Please design the frame that holds a lamp's window in the crawler's hull. Take the lamp's axis and the mounting face as datum.

The face is 45 wide; it runs 24.5 above the axis and 22.5 below. The window is toughened glass, 36 across and 3 thick, flush with the face in a 36.2 bore. Under it lies an O-ring of 1.5 cord and 32 bore, which the frame must keep squeezed to 1.15. The reflector behind is 31 across and its light must get out. A second lamp's face adjoins at one side, turned 25 degrees away.

Gas inside pushes the glass outward at 0.5 bar, and at 1 bar before the relief valve opens. Outside are sewage, grit and knocks. We need 480 a year.

At 1 bar the gas pushes the glass with 0.1 MPa x π/4 x 33.5² = 88 N, and the O-ring adds its squeeze. Four M2.5 screws share this easily.

The frame is a 44 mm square, 3 thick, milled from 6061 plate and anodised. It leaves 0.5 at each side of the 45 face, so neighbouring frames stay apart. Its 33 opening overlaps the glass by 1.5 all round and clears the 31 reflector. The opening flares to 36 over the outer half of the thickness, which lets light out at a wider angle.

The screws sit in 2.9 holes at 18 either way from the axis. That puts them in the corners, outside the glass's bore, with 2.5 of metal to the edge. The frame is flat on its back, because the flush glass and the face lie in one plane. The corners are rounded 2.

CAD program (build123d, mm):

```python
"""Lamp bezel."""

from build123d import *

CLEARANCE = {2: 2.2, 2.5: 2.9, 3: 3.4, 4: 4.5, 5: 5.5, 6: 6.6}
BEZEL = (44, 3)
BEZEL_APERTURE = 33
BEZEL_SCREW = 18
DOWN = (Align.CENTER, Align.CENTER, Align.MAX)


def four(x, y):
    return [(x, y), (-x, y), (-x, -y), (x, -y)]


def hole(d, depth):
    Cylinder(d / 2, depth, align=DOWN, mode=Mode.SUBTRACT)


side, thick = BEZEL
with BuildPart() as part:
    with BuildSketch():
        RectangleRounded(side, side, 2)
    extrude(amount=thick)
    with Locations((0, 0, thick)):
        hole(BEZEL_APERTURE, thick)
        Cone(BEZEL_APERTURE / 2, BEZEL_APERTURE / 2 + 1.5, 1.5, align=DOWN, mode=Mode.SUBTRACT)
        with Locations(four(BEZEL_SCREW, BEZEL_SCREW)):
            hole(CLEARANCE[2.5], thick)

result = part.part
```
